Design the bearing block for the driven end of a cleaning roller. A chain sprocket overhangs it, so it must hold the stub shaft straight.

Datum is the roller's axis at the inner face of the hood's 3 mm end plate. Give positions as (rearward, up), and outward positive.

- Stub shaft: 15 mm journal from -11.5 to +15 mm, for sealed bearings 32 mm outside, 9 mm wide.
- Roller and bristles: begin at -13 mm.
- Motor plate: 3 to 15 mm, with a 40 mm bore that must be centred on the axis.
- Chain: at +26 mm, pulling up to 510 N.
- Holes through the end plate for M5: (27, 51) and (11, 37). Through both plates for M6: (66, -4), (40, -12), (42, 16).

The end plate is cut away round the axis. A beam fills the space behind 63 and above 26 mm. Stay within 28 mm below the axis. Wet and gritty. 200 a year.

The chain pulls outboard of any bearing I can fit, so one bearing would let the shaft tilt. I use two, as far apart as the journal allows, with their middles 17 mm apart. The outer one then carries 510 x 33/17 = 990 N and the inner one 480 N.

The flange alone is too thin for both. It is 12 mm thick, which leaves 1 mm to the roller. A 40 mm boss runs 15 mm outward from it, through the cut-out and the motor plate's bore. The boss houses the outer bearing and centres the motor plate, so the chain's two shafts keep their distance.

Each seat is bored 9.5 mm deep from its own side, with an 8 mm land of 27 mm bore between them as the stop.

The outline is a band drawn round the axis and the five screw holes, which are tapped in the flange. It reaches 23 mm below the axis and passes in front of the beam. It is milled from 6061 plate, boss side first.

The part in CadQuery (millimetres):

```python
"""Right cheek. x points rearward, y up and z inward; the brief's datum lies at (-488, 48, -613)."""

from math import acos, atan2, cos, hypot, pi, sin
import cadquery as cq

EDGE = 0.5  # lead-in on the bearing seats
SEAT = 0.01
HOOD_X = 613
END_T = 3
END_X = HOOD_X + END_T
ROLLER = (-488, 48)
CHEEK_T = 12
CHEEK_SEAT = 9.5
BOSS_D = 40
CHEEK_X = HOOD_X - CHEEK_T
CHEEK_BOLTS, DRIVE_BOLTS = [(-461, 99), (-477, 85)], [(-422, 44), (-448, 36), (-446, 64)]
DRIVE_T = 12
DRIVE_X = END_X + DRIVE_T


def level(z, point=(0, 0)):
    return cq.Workplane("XY", origin=(*point, z))


def belted(plane, circles):
    """The outline of a band laid anticlockwise round circles (x, y, radius)."""
    ways = [atan2(b[1] - a[1], b[0] - a[0]) - acos((a[2] - b[2]) / hypot(b[0] - a[0], b[1] - a[1])) for a, b in zip(circles, circles[1:] + circles[:1])]
    on = lambda c, angle: (c[0] + c[2] * cos(angle), c[1] + c[2] * sin(angle))
    outline = plane.moveTo(*on(circles[0], ways[-1]))
    for k, circle in enumerate(circles):
        wrap = (ways[k] - ways[k - 1]) % (2 * pi)
        if k > 0:
            outline = outline.lineTo(*on(circle, ways[k - 1]))
        outline = outline.threePointArc(on(circle, ways[k - 1] + wrap / 2), on(circle, ways[k]))
    return outline.close()


cheek = belted(
    level(-HOOD_X),
    [(*ROLLER, 23), (*DRIVE_BOLTS[1], 11), (*DRIVE_BOLTS[0], 10), (*CHEEK_BOLTS[0], 9), (*CHEEK_BOLTS[1], 11)],
).extrude(CHEEK_T)
boss = level(-DRIVE_X, ROLLER).circle((BOSS_D - 0.05) / 2).extrude(DRIVE_X - HOOD_X)
cheek = cheek.union(boss)

# Bore with a bearing seat at each end
cheek = cheek.copyWorkplane(level(-CHEEK_X, ROLLER)).cboreHole(27, 32 - SEAT, CHEEK_SEAT)
cheek = cheek.cut(level(-DRIVE_X, ROLLER).circle((32 - SEAT) / 2).extrude(CHEEK_SEAT))
cheek = (
    cheek.faces(">Z or <Z")
    .edges("%CIRCLE")
    .filter(lambda e: abs(e.radius() - (32 - SEAT) / 2) < 1e-3)
    .chamfer(EDGE + SEAT / 2)
)

cheek = cheek.copyWorkplane(level(-CHEEK_X)).pushPoints(CHEEK_BOLTS).hole(5, CHEEK_T)
cheek = cheek.copyWorkplane(level(-CHEEK_X)).pushPoints(DRIVE_BOLTS).hole(6, CHEEK_T)

result = cheek
```
